Each of the 13 joints in a motor's winding has to be connected to its own commutator segment, which makes 520,000 connections a year. Measured from the shaft axis and the flat insulating face inside the winding's rear end, two coil leads stand side by side with the connection at 12.7 and 13.7 mm radius, rising 1.2 mm. The face ends at 12.1 mm radius; round it, out to 14.2 mm, the winding's enamelled end turns lie flush with it. The segment is a copper surface at 5.5 mm radius, parallel to the shaft. All joints are soldered. The connection spins at 3,600 rpm and carries 1 A continuously and 4.3 A at stall. Potting resin will cover it, up to 1.6 mm above the face and 14.3 mm radius, and up to 2.8 mm high within 6.8 mm radius.

The route is a straight run along the face and a turn up the segment, so one bend in a round wire does it. Copper carries the current and, once tinned, takes solder quickly.

A 0.5 mm wire has 0.196 mm² of section, so it works at 5 A/mm² continuously and 22 A/mm² for a brief stall. It runs flat from 13.98 mm radius inward, past both leads. The first 1.9 mm crosses the winding's end turns, where only their enamel insulates it, and the rest lies on the insulating face. The turns beneath it belong to a coil that it joins, so the enamel holds back no more than one coil's voltage.

The bend has a 0.8 mm radius on the wire's centre line. A straight 1.2 mm then lies along the segment for the solder. The top is 2.25 mm above the face, so the resin still covers it by 0.55 mm.

The model, in FreeCAD:

```python
"""Tap."""

import FreeCAD as App
import Part
from FreeCAD import Vector

WINDING_D = 28.4
HANK_D = 0.95
OUTER_LAYER_R = (WINDING_D - HANK_D) / 2
DRUM_D = 11
TAP_D, TAP_BEND_R, TAP_LAP = 0.5, 0.8, 1.2


def tap_corners():
    """A tap runs from the leads of two neighbouring coils across the disc, and laps onto their segment."""
    x, z = (DRUM_D + TAP_D) / 2, TAP_D / 2
    return [(Vector(OUTER_LAYER_R + TAP_D / 2, 0, z), 0), (Vector(x, 0, z), TAP_BEND_R), (Vector(x, 0, z + TAP_BEND_R + TAP_LAP), 0)]


diameter = TAP_D
corners = tap_corners()

points, radii = zip(*corners)
start, corner, end = points
bend_r = radii[1]

# The bend is square: in along -x, out along +z
bend_start = corner + Vector(bend_r, 0, 0)
bend_end = corner + Vector(0, 0, bend_r)
bend_centre = corner + Vector(bend_r, 0, bend_r)
bend_middle = bend_centre + Vector(-1, 0, -1).normalize() * bend_r

path = Part.Wire([
    Part.LineSegment(start, bend_start).toShape(),
    Part.Arc(bend_start, bend_middle, bend_end).toShape(),
    Part.LineSegment(bend_end, end).toShape(),
])
profile = Part.Wire(Part.makeCircle(diameter / 2, start, corner - start))
wire = path.makePipeShell([profile], True, False)

result = wire
Part.show(result)
```
